1,200 a year, four to a vehicle: a stay that links a guide wheel's mounting to the lower edge of a greenhouse vehicle's side plate, so that a wheel hitting a stone doesn't work its mounting loose.

Datum is the centre of an M8 bolt through the plate. The other end goes on an M10 bolt, 131 mm further along the vehicle and 46 mm higher, under a 20 mm washer. Both bolts pass square through the plate, and the stay lies flat on its outside. A tyre turns 16 mm out from the plate.

Round the M8 bolt the plate reaches down in a lug of 11 mm radius. From the lug toward the M10 bolt, the plate's lower edge is 20.5 mm above the datum. It has a notch from 32 to 63 mm along, which must stay open.

Load: 242 N along the line between the bolts, either way. Wet soil and grit are thrown at it all day.

A straight bar between the bolts would lie across the notch. So the stay has a knee, 100 mm along from the M8 bolt and only 14 mm above it. From there its upper edge passes just under the plate's edge for the whole length of the notch.

The knee puts the metal 20 mm off the line of pull. With a 22 mm wide, 2 mm thick section, 242 N × 20 mm bends it in its own plane at 30 MPa, and the direct pull adds 5.5 MPa. That is low for 304 stainless.

It is one flat laser-cut piece, tumbled to take off the burr. Stainless needs no paint, which grit would wear off. The ends are round about their holes, 9 mm for the M8 and 11 mm for the M10, and leave at least 5.5 mm of metal beside them.

The model, in CadQuery:

```python
"""Guide stay. y runs along the vehicle and z up. The datum, the M8 bolt, is SCRAPER_BOLT at y = 135, z = 96; x = 0 is the middle of the thickness."""

import math

import cadquery as cq

SHEET = 2
CLEAR = {3: 3.4, 4: 4.5, 5: 5.5, 6: 6.6, 8: 9, 10: 11}  # clearance holes, ISO 273
SKIRT_Y = 135
GUIDE_BOLTS = [(342, 193), (266, 142)]  # y, z
STAY_W, STAY_KNEE, SCRAPER_BOLT = 22, (235, 110), (SKIRT_Y, 96)

ends = [(GUIDE_BOLTS[1], 10), (SCRAPER_BOLT, 8)]
stay = cq.Workplane("YZ")
for (y, z), _ in ends:
    dy, dz = y - STAY_KNEE[0], z - STAY_KNEE[1]
    stay = stay.union(
        cq.Workplane("YZ")
        .moveTo(STAY_KNEE[0] + dy / 2, STAY_KNEE[1] + dz / 2)
        .slot2D(math.hypot(dy, dz) + STAY_W, STAY_W, math.degrees(math.atan2(dz, dy)))
        .extrude(SHEET / 2, both=True)
    )
for where, d in ends:
    stay = stay.cut(
        cq.Workplane("YZ").moveTo(*where).circle(CLEAR[d] / 2).extrude(SHEET, both=True)
    )

result = stay
```
